The waist of a small robot arm has a hollow input shaft, which needs a carrier for its bearings that also keeps the reducer's grease off the belt. Measured from the reducer's fixed face toward the pulley, the shaft has a 32 mm seal collar up to 3.5 mm, a 30 mm journal to 17.5 mm, and pulley teeth from 21.5 mm; the belt pulls 90 N at 26.5 mm, at up to 1,900 rpm. The reducer's 64 mm bore is free for 3.5 mm behind its face, which has twelve M4 threads every 30° from 0° and two M3 threads at 15° and 195°, all on a 77 mm circle, and a 65 × 1 mm O-ring in a groove inside that circle. The base has an 87 mm recess 6 mm deep, which the reducer enters by 2 mm, and then a 66 mm hole through an 8 mm wall. Reducer, shaft and carrier go in as one unit, 400 a year.

Everything here is round about one axis, so I turn it from 6061 and drill the flange.

- **Bearings:** two 6806 (30 × 42 × 7) sit side by side from 3.5 to 17.5 mm. The belt overhangs them, so the outer one carries 90 × 19.5 / 7 = 250 N.
- **Bore:** a 1.5 mm lip parts the bearings from a 5 mm seal seat on the grease side. A snap-ring groove holds the other end. The wall outside that groove is still 3.4 mm.
- **Length:** the rim ends at 20.5 mm, 1 mm short of the pulley's teeth.
- **Centring:** a 63.99 mm nose, 3 mm long, enters the reducer's bore and stops 0.5 mm before the moving parts.
- **Flange:** 4 mm thick, it fills the base's recess up to the reducer and is clamped by the twelve M4 screws. Its plain face presses on the reducer's O-ring, so no grease creeps out between them.
- **One unit:** two countersunk M3 holes hold housing and reducer together until then. Their heads lie below the face, so the flange still seats flat.

The model, in CadQuery:

```python
"""J1 input housing."""

import cadquery as cq

PLAY = 0.04
LEAD_IN = 0.5
SNUG = 0.01  # h6, on the nose that enters the reducer's bore
CLEAR = {3: 3.4, 4: 4.5}
SUNK_HEAD = {3: (6.72, 2)}  # ISO 10642: head, key
END_GAP = 0.2  # added to the countersinks' radius, so that the screw heads lie this far below the face
HOUSING_NOSE = 3

# reducer
cup = 64
inner_circle = 77
screw = 4

# bearing and its circlip
outside = 42
width = 7
clip_width = 1.5
groove = 43.2
margin = 1.5
throat = outside - 3

# housing
seal = 5
lip = 1.5
pilot = cup - SNUG
body = 50 - PLAY
flange = 87 - PLAY
flange_thickness = 4

# Where the parts lie along an input shaft: seal, lip, bearings and circlip.
nose = -HOUSING_NOSE
first = nose + seal + lip
clip = first + 2 * width
rim = clip + clip_width + margin


def input_housing_blank():
    """Its nose is piloted in the circular spline's own bore."""
    flange_disc = cq.Workplane("XY").circle(flange / 2).extrude(flange_thickness).faces(">Z").edges().chamfer(0.3)
    bearing_body = cq.Workplane("XY").circle(body / 2).extrude(rim).faces(">Z").edges().chamfer(0.3)
    clip_groove = cq.Workplane("XY", origin=(0, 0, clip)).circle(groove / 2).extrude(clip_width + 0.1)
    return (
        cq.Workplane("XY", origin=(0, 0, nose))
        .circle(pilot / 2)
        .extrude(HOUSING_NOSE)
        .faces("<Z")
        .edges()
        .chamfer(LEAD_IN)
        .union(flange_disc)
        .union(bearing_body)
        .faces(">Z")
        .workplane()
        .hole(throat)
        .faces(">Z")
        .workplane()
        .hole(outside, rim - first)
        .faces("<Z")
        .workplane()
        .hole(outside, seal)
        .faces("<Z or >Z")
        .edges(cq.selectors.RadiusNthSelector(0))
        .chamfer(0.3)
        .cut(clip_groove)
    )


flange_face = cq.Workplane("XY", origin=(0, 0, flange_thickness))

result = (
    input_housing_blank()
    .copyWorkplane(flange_face)
    .polarArray(inner_circle / 2, 0, 360, 12)
    .hole(CLEAR[screw])
    .copyWorkplane(flange_face)
    .polarArray(inner_circle / 2, 15, 360, 2)
    .cskHole(CLEAR[3], SUNK_HEAD[3][0] + 2 * END_GAP, 90)
)
```
